This carrier holds the control boards and 24 V supplies of a UPS, about 2 kg. It slides in from the front on two angle rails, 24 mm wide, fixed to walls 442 mm apart. A power drawer moves beneath, its highest point 8 mm below the rails' tops.

Positions are x/y in mm from the middle and the back of the interface plate, which closes the front. That plate is held by M5 screws at x −185, 62, 185, 14 above the rails' tops.

Control board, on standoffs with 6 mm M3 studs: −175, −40, 95/171, 321. Interface board, likewise: −90, 70/13, 59. Two supplies, 159 × 97, have M3 threads in their undersides at −154, −76/496 and 76, 154/496; a smaller one at −137.5, −82.5/391.

Wires behind the carrier are tied to it at x −90 and ±14; the supplies' 24 V leads at 0/411.

We build 800 a year.

With a drawer passing 8 mm below, nothing deep may hang under this carrier. It is a flat tray with all four lips, 24 mm high, folded upward. The standoffs' studs reach farthest down, by 4 mm.

The tray is 439 mm wide, so it slides between the walls with 1.5 mm at each side and laps each rail by 22.5 mm. The large supplies reach back to 496 + 48.5 = 544.5 mm; a depth of 556 mm takes them in ahead of the rear lip.

It is 2 mm galvanised steel, punched, tapped and folded. The standoffs screw into M3 threads in the floor. The supplies have their own threads, so they get 3.4 mm clearance holes and are screwed on from below, on the bench.

The front lip has three M5 threads for the interface plate. Pairs of 5 mm square holes in the rear lip and the floor take the cable ties.

The part in build123d (millimetres):

```python
"""Control carrier. The back of the interface plate lies at y = 44, and the rails' tops at z = 0."""

from build123d import *

SHEET_T = 2
LIP, LIP_HOLE = 24, 14  # usual flange, and its holes from the outer face
CORNER_GAP = 0.5  # between the flanges of a folded corner
CLEAR = {3: 3.4, 4: 4.5, 5: 5.5, 6: 6.6, 8: 9, 12: 13}  # clearance holes by thread
INTERFACE_Y = 42
TIE_EYE, TIE_WEB = 5, 4  # pairs of square holes for single ties
CARRIER_HALF = 219.5
CONTROL_END = 600
PORT_HOLES = (160, 46)
PORT_BOARD_AT = (-10, 80)
CONTROL_HOLES = (135, 150)
CONTROL_BOARD_AT = (-40, 290)
SUPPLY, SMALL_SUPPLY = ((159, 97, 30), 78, 7), ((99, 82, 30), 55, 5)  # case, pitch of the fixing holes, terminals
SUPPLIES = {"Mains supply": ((-115, 540), SUPPLY), "Link supply": ((115, 540), SUPPLY), "Bypass supply": ((-110, 435), SMALL_SUPPLY)}  # their terminals face the middle
FLOOR_TIE, LIP_TIE_X, PROBE_TIE_X = (0, 455), 14, -90
UP = (Align.CENTER, Align.CENTER, Align.MIN)
CUT = Mode.SUBTRACT
REAR = (0, 1, 0)
ABOVE = (0, 0, 1)


def both(size):
    return (-size, size)


def around(middle, length):
    return (middle - length / 2, middle + length / 2)


def corners(wide, high, at=(0, 0)):
    return [(u, v) for u in around(at[0], wide) for v in around(at[1], high)]


def upright(y):
    """The plane of x and z at y; its normal points to the front."""
    return Plane.XZ.offset(-y)


def drill(spots, way, d, deep):
    with Locations(*[Plane(spot, z_dir=way) for spot in spots]):
        Cylinder(d / 2, deep, align=UP, mode=CUT)


def perforate(plane, size, spots, deep):
    """A field of rectangular holes, through all that lies within deep of the plane."""
    hole = Solid.make_box(*size, 2 * deep, Plane((-size[0] / 2, -size[1] / 2, -deep)))
    add(Compound([hole.moved(plane.location * Location(spot)) for spot in spots]), mode=CUT, clean=False)


def grid(pitch, count, at=(0, 0)):
    return [(at[0] + (i - (count[0] - 1) / 2) * pitch[0], at[1] + (j - (count[1] - 1) / 2) * pitch[1]) for i in range(count[0]) for j in range(count[1])]


def flange(edge, out, up, t, high, length, wings=0, inner=1):
    """A square flange. edge: the middle of its outer corner; wings: how far its straight part outruns the bend at each end."""
    plane, outer = Plane(edge, x_dir=out, z_dir=Vector(out).cross(Vector(up))), (inner + 1) * t
    with BuildSketch(plane) as bend:
        with Locations((-outer, outer)):
            Circle(outer)
            Circle(inner * t, mode=CUT)
            Rectangle(outer, outer, align=(Align.MIN, Align.MAX), mode=Mode.INTERSECT)
    with BuildSketch(plane) as leg:
        with Locations((0, outer)):
            Rectangle(t, high - outer, align=(Align.MAX, Align.MIN))
    for outline, long in ((bend.sketch, length), (leg.sketch, length + 2 * wings)):
        extrude(outline.moved(Location(plane.z_dir * -long / 2)), long, dir=plane.z_dir)


def pan(plane, us, vs, t, lips, way=1, inset=0):
    """A sheet with its outer face on the plane, and flanges of the heights lips at us[0], us[1], vs[0], vs[1] (0: none).
    way: the side of the plane that it lies on; inset: how far the last two flanges end short of the corners."""
    up = plane.z_dir * way
    u0, u1, v0, v1 = (end + side * 2 * t * bool(lip) for end, side, lip in zip((*us, *vs), (1, -1, 1, -1), lips))
    u, v = (u0 + u1) / 2, (v0 + v1) / 2
    with BuildSketch(plane) as web:
        with Locations((u, v)):
            Rectangle(u1 - u0, v1 - v0)
    extrude(web.sketch, t, dir=up)
    shut = all(lips) and not inset
    for end, side, lip in zip(us, (-1, 1), lips[:2]):
        if lip:
            flange(plane.from_local_coords((end, v)), plane.x_dir * side, up, t, lip, v1 - v0, 2 * t * shut)
    for end, side, lip in zip(vs, (-1, 1), lips[2:]):
        if lip:
            length = us[1] - us[0] - 2 * inset if inset else u1 - u0
            flange(plane.from_local_coords((u, end)), plane.y_dir * side, up, t, lip, length, (t - CORNER_GAP) * shut)


def tie_eyes(plane, along_u, along_v=()):
    """Two holes for each cable tie, at the sides of a bundle that runs along u or v."""
    reach = TIE_EYE + TIE_WEB
    spots = [(u, w) for u, v in along_u for w in around(v, reach)] + [(w, v) for u, v in along_v for w in around(u, reach)]
    perforate(plane, (TIE_EYE, TIE_EYE), spots, 2 * SHEET_T)


CARRIER_SCREW_X = (-185, 62, 185)


def carrier_sheet(face_y, end, side):
    front = face_y + SHEET_T
    pan(Plane.XY, both(CARRIER_HALF), (front, end), SHEET_T, (side, side, LIP, LIP))
    drill([(x, front, LIP_HOLE) for x in CARRIER_SCREW_X], REAR, 5, SHEET_T)  # tapped M5


CONTROL_POSTS = grid(CONTROL_HOLES, (3, 2), CONTROL_BOARD_AT)
PORT_POSTS = corners(*PORT_HOLES, PORT_BOARD_AT)
SUPPLY_SCREWS = [(u, y) for (x, y), (_, holes, _) in SUPPLIES.values() for u in around(x, holes)]

with BuildPart() as carrier:
    carrier_sheet(INTERFACE_Y, CONTROL_END, LIP)
    for d, spots in ((3, CONTROL_POSTS + PORT_POSTS), (CLEAR[3], SUPPLY_SCREWS)):  # tapped M3 for the standoffs
        drill([(x, y, 0) for x, y in spots], ABOVE, d, SHEET_T)
    tie_eyes(Plane.XY, [], [FLOOR_TIE])
    tie_eyes(upright(CONTROL_END), [], [(x, LIP_HOLE) for x in (*both(LIP_TIE_X), PROBE_TIE_X)])

result = carrier.part
```
